Cover for a school robot's controller, 2,000 a year. Pupils plug leads in from above and press on it with up to 50 N.

From the case's middle, x rearward; heights from its rim; mm. Board top at 7; board 75.4 × 105.4. Sizes are x × y.
- Sensor sockets 5.1 × 10.2: eight at 7 pitch, y = −44.3, tops at 15.1.
- At x = −30.5: motor sockets 7.4 × 5.8 at y = 0, −7, −14, −21; encoder sockets 4.5 × 13.9 at 12, −31.9; servo headers 7.6 × 2.5 at 23.5 to 38.5, 5 pitch.
- Supply sockets 9.7 × 9.8 at (10.3, 44), 8 × 13 at (21, 44.6).
- Switch 4.6 round at (−17, 46); buttons 3.5 at (−9.5, 46), (0, 46); lights 2.9 at (±32, −41.4).
- Rear: barrel plug at y = 24, height 13.5; USB-C at y = 39, height 8.6.
- Barrel inlet 11 tall, plus upright diodes near it.
- Screws 2.2 from below at (±32, ±48), through 2.6 holes in the board, tips at 12.

Over twenty openings and a stepped shape make this an ABS moulding. The openings on top form in the mould's direction; one slide makes the two at the rear.

The case is 80 × 110 mm with 1.8 mm walls. Its ledges are 14 mm high, so the sensor sockets stand 1.1 mm proud and plugs are easy to grip. The barrel inlet needs more height, so a lid 71 mm wide rises to 27 mm over the middle and rear, leaving 18 mm above the board. A kerb 16 mm high runs along the far edge and widens to a step beside the servo headers.

Sockets get at least 0.3 mm all round. The four motor sockets and the encoder socket next to the last one share one opening, because only about 1 mm lies between neighbours. The USB window is 12.9 × 7 mm, to admit the plug's grip.

Four bosses with 1.75 mm pilots press on the board and take the screws. If 50 N falls on one, its foot bears on 9.5 mm² round the board's 2.6 mm hole and sees 5.2 MPa.

CAD program (CadQuery, mm):

```python
"""Controller cover. Its rim lies on z = 0."""

import math
import cadquery as cq

DRAFT = 1
HUB_L, HUB_W, HUB_R, HUB_WALL = 80, 110, 3.5, 1.8
LEDGE_H, LEDGE_CHAMFER = 14, 1.2
LID_FRONT, LID_W, LID_H, LID_CORNER, LID_CHAMFER, LID_BLEND = -25, 71, 27, 4, 2.5, 0.8
KERB_H, KERB_EDGE = 16, 51.5  # the raised far edge
STEP_REAR, STEP_EDGE, STEP_CORNER = -23.5, 42.6, 3  # where it widens to a step at the servo headers
HUB_SCREWS = [(x, y) for x in (-32, 32) for y in (-48, 48)]
BOSS_D = 4.6
PILOT_D = 1.75
PCB = 1.6
BOARD_Z = 5.4
BOARD_TOP = BOARD_Z + PCB
WINDOW_GAP = 0.3
SENSOR_SOCKET = (5.1, 10.2, 8.1, 4, 2, 0.8, -0.35)  # Grove, HY 2.0
MOTOR_SOCKET = (5.8, 7.4, 7, 2, 2.5, 1, 0.5)  # JST XH
ENCODER_SOCKET = (4.5, 13.9, 6, 6, 2, 0.8, 0.55)  # JST PH
SERVO_HEADER = (2.5, 7.6, 8.5, 3, 2.54, 1, 0)  # 0.1 inch header
SUPPLY_SOCKET = (9.7, 9.8, 10.9, 2, 3.96, 1.7, 0.35)  # JST VH, shrouded, which shares no plug with the motor ports
T_SOCKET = (8, 13, 7, 2, 6, 2.4, 0)  # T plug
PORT_PITCH, PORT_Y, FRONT_X = 7, -44.3, -30.5
SENSOR_PORTS = [((k - 3.5) * PORT_PITCH, PORT_Y) for k in range(8)]  # A0, A1, three digital, three I2C
MOTOR_PORTS = [(FRONT_X, -k * PORT_PITCH) for k in range(4)]
ENCODER_PORTS = [(FRONT_X, 12), (FRONT_X, -31.9)]
SERVO_PITCH = 5
SERVO_PORTS = [(FRONT_X, 38.5 - k * SERVO_PITCH) for k in range(4)]
LIGHTS, LIGHT_D = [(-32, -41.4), (32, -41.4)], 2.9
LIGHT_PLAY = 0.2
TOGGLE_AT = (-17, 46)
TOGGLE_BUSH = 4.6
BUTTONS = [(-9.5, 46), (0, 46)]
BUTTON_D = 3.5
SUPPLY_AT, T_AT = (10.3, 44), (21, 44.6)
JACK_AT = (24, 24)
JACK_AXIS = 6.5
JACK_HOLE = 7
USB_AT, USB_SIZE, USB_WINDOW = (34.3, 39), (7.3, 8.9, 3.2), (12.9, 7, 0.5)  # USB-C


def lean(height, angle=DRAFT):
    return height * math.tan(math.radians(angle))


def case_sketch(inset):
    return (
        cq.Sketch()
        .rect(HUB_L - 2 * inset, HUB_W - 2 * inset)
        .vertices()
        .fillet(max(HUB_R - inset, 0.5))
        .reset()
    )


def lid_sketch(inset):
    return (
        cq.Sketch()
        .push([((LID_FRONT + HUB_L / 2) / 2, 0)])
        .rect(HUB_L / 2 - LID_FRONT - 2 * inset, LID_W - 2 * inset)
        .reset()
        .vertices()
        .chamfer(LID_CORNER - 0.6 * inset)
        .reset()
    )


def kerb_sketch(inset):
    """The raised far edge with its step, drawn past the case's sides. It is hollow under the step only."""
    corner, rear, edge = STEP_CORNER - 0.6 * inset, STEP_REAR - inset, STEP_EDGE + inset
    far = [(rear, HUB_W)] if inset else [(rear, KERB_EDGE), (HUB_L, KERB_EDGE), (HUB_L, HUB_W)]
    start = (-HUB_L, edge)
    return cq.Sketch().polygon([start, (rear - corner, edge), (rear, edge + corner), *far, (-HUB_L, HUB_W), start])


def case_block(outline, height, edge, inset):
    block = cq.Workplane("XY").placeSketch(outline(inset)).extrude(height - inset, taper=DRAFT)
    if edge > inset:
        block = block.faces(">Z").edges().chamfer(edge - 0.6 * inset)
    return block


def case_body(inset):
    """Ledge, raised far edge and lid as one body: the cover's outside, or with a wall's inset its room."""
    return (
        case_block(case_sketch, KERB_H, LEDGE_CHAMFER, inset)
        .intersect(case_block(kerb_sketch, KERB_H, LEDGE_CHAMFER, inset))
        .union(case_block(case_sketch, LEDGE_H, LEDGE_CHAMFER, inset))
        .union(case_block(lid_sketch, LID_H, LID_CHAMFER, inset))
    )


def roof_over(x, y):
    """The underside of the cover over a place beside the lid."""
    return (KERB_H if x < STEP_REAR and y > STEP_EDGE else LEDGE_H) - HUB_WALL


def window_sketch():
    """The openings in the ledges."""
    gap = 2 * WINDOW_GAP
    return (
        cq.Sketch()
        .push(SENSOR_PORTS)
        .rect(SENSOR_SOCKET[0] + gap, SENSOR_SOCKET[1] + gap)
        .reset()
        .push(MOTOR_PORTS)
        .rect(MOTOR_SOCKET[1] + gap, PORT_PITCH + gap)
        .reset()
        .push(ENCODER_PORTS)
        .rect(ENCODER_SOCKET[0] + gap, ENCODER_SOCKET[1] + gap)
        .reset()
        .push(SERVO_PORTS)
        .rect(SERVO_HEADER[1] + gap + WINDOW_GAP, SERVO_HEADER[0] + gap + WINDOW_GAP)
        .reset()
        .push(LIGHTS)
        .circle((LIGHT_D + LIGHT_PLAY) / 2)
        .reset()
        .push([TOGGLE_AT])
        .circle(TOGGLE_BUSH / 2 + WINDOW_GAP)
        .reset()
        .push(BUTTONS)
        .circle(BUTTON_D / 2 + WINDOW_GAP)
        .reset()
        .push([SUPPLY_AT])
        .rect(SUPPLY_SOCKET[0] + gap, SUPPLY_SOCKET[1] + gap)
        .reset()
        .push([T_AT])
        .rect(T_SOCKET[0] + gap, T_SOCKET[1] + gap)
        .reset()
    )


def rear_window_sketch():
    """The openings in the rear wall, as y and height."""
    width, height, corner = USB_WINDOW  # takes the largest grip of the USB Type-C standard, 12.35 x 6.5
    return (
        cq.Sketch()
        .push([(USB_AT[1], BOARD_TOP + USB_SIZE[2] / 2)])
        .rect(width, height)
        .reset()
        .vertices()
        .fillet(corner)
        .reset()
        .push([(JACK_AT[1], BOARD_TOP + JACK_AXIS)])
        .circle(JACK_HOLE / 2)
        .reset()
    )


def lid_blend():
    """The bevel round the lid's foot, which runs out at the rear wall."""
    rear = cq.Workplane("YZ", origin=(HUB_L / 2 - LID_CORNER / 2, 0, 0)).rect(HUB_W, HUB_W).extrude(LID_CORNER)
    return (
        cq.Workplane("XY", origin=(0, 0, LEDGE_H))
        .placeSketch(lid_sketch(lean(LEDGE_H) - LID_BLEND))
        .extrude(1.5 * LID_BLEND, taper=45)
        .cut(rear)
    )


cover = case_body(0).union(lid_blend()).cut(case_body(HUB_WALL))

for x, y in HUB_SCREWS:  # bosses
    height = roof_over(x, y) - BOARD_TOP
    foot = cq.Vector(x, y, BOARD_TOP)
    cover = cover.union(cq.Solid.makeCone(BOSS_D / 2 - lean(height), BOSS_D / 2, height, foot))
    cover = cover.cut(cq.Solid.makeCylinder(PILOT_D / 2, height + 0.5, foot))

windows = cq.Workplane("XY", origin=(0, 0, LEDGE_H)).placeSketch(window_sketch()).extrude(-HUB_WALL)
rear_windows = (
    cq.Workplane("YZ", origin=(HUB_L / 2, 0, 0)).placeSketch(rear_window_sketch()).extrude(-(HUB_WALL + 0.5))
)

result = cover.cut(windows).cut(rear_windows)
```
